At the front of each crawler track the belt turns round an idler, on two ball bearings. Please design the still axle inside it. Distances are from the middle, both ways.

- Bearings 12 × 28 × 8, inner faces at 16.5 mm. Their outer rings are pressed into the aluminium idler, which shrinks in cold water, so the inner rings must not be tight as well.
- Outside each bearing is a seal sleeve, 8 mm long, bored 12.1 mm.
- The fork's two supports begin at 32.5 mm, with sockets of 12.03 mm, 6 mm deep. They must clamp the sleeves and inner rings.
- There is room for a flush M4 screw only through the outer support, and for an M6 cap screw through the inner one.
- Load: 400 N from the belt and 350 N from a bump, shared by the bearings.

100 a year.

Everything slides on from the ends, so the axle is a turned 304 bar with one thick part: 16 mm across, with shoulders at 16.5 mm for the inner rings.

The ends are 11.99 mm. The rings slide on and keep their running clearance when the idler shrinks. Clamping, not a press fit, stops them from creeping.

The axle ends at 38 mm, half a millimetre short of the sockets' floors. The end screws therefore draw the supports against sleeves, rings and shoulders, and not against the axle's ends. One end has an M6 thread, 12 mm deep; the other has M4, 9.5 mm deep, for the flush screw.

Each bearing brings 375 N, 14.8 mm from the middle of its support. That is 5,530 N mm on a section modulus of 169 mm³, or 33 MPa. The bearing's bore sets the diameter, not strength.

The part in CadQuery (millimetres):

```python
"""Idler axle."""

import math
import cadquery as cq

EDGE = 0.5  # lead-in chamfer
AXLE_PLAY = 0.01  # of an inner ring that stands still on its axle (g6)
PITCH = {2: 0.4, 3: 0.5, 4: 0.7, 5: 0.8, 6: 1, 8: 1, 10: 1, 12: 1.5, 16: 1.5}  # from M8 they are fine
THREAD_DEPTH = {2: 7, 3: 6, 4: 9.5, 5: 11, 6: 12}
DRILL_POINT = 118
IDLER_BEARING, AXLE_SHOULDER = (12, 28, 8, 17.1), 16.5  # 6001 with C3 clearance: bore, outside, width, inner ring; its inner face
AXLE_D, AXLE_END = 16, 38


def tap_drill(d):
    return round(d - PITCH[d], 2)


def drill_depth(d, depth):
    return depth + 2 * PITCH[d]


def turned(points):
    """A round piece about Z, from the (diameter, z) points of its half section."""
    return (
        cq.Workplane("XZ")
        .polyline([(d / 2, z) for d, z in points])
        .close()
        .revolve(360, (0, 0, 0), (0, 1, 0))
    )


def tapped(d, depth=None):
    """What drill and tap take out of a blind hole, downward from z = 0."""
    depth, core = depth or THREAD_DEPTH[d], tap_drill(d)
    bottom = drill_depth(d, depth)
    point = core / 2 / math.tan(math.radians(DRILL_POINT / 2))
    return turned([(0, 0), (d, 0), (d, -depth), (core, -depth), (core, -bottom), (0, -bottom - point)])


AXLE_OUTSIDE = [
    (IDLER_BEARING[0] - 2 * EDGE, AXLE_END),
    (IDLER_BEARING[0] - AXLE_PLAY, AXLE_END - EDGE),
    (IDLER_BEARING[0] - AXLE_PLAY, AXLE_SHOULDER),
    (AXLE_D, AXLE_SHOULDER),
]

axle = (
    turned([(0, AXLE_END), *AXLE_OUTSIDE, *[(d, -z) for d, z in reversed(AXLE_OUTSIDE)], (0, -AXLE_END)])
    .cut(tapped(6).translate((0, 0, AXLE_END)))
    .cut(tapped(4).rotate((0, 0, 0), (1, 0, 0), 180).translate((0, 0, -AXLE_END)))
)

result = axle
```
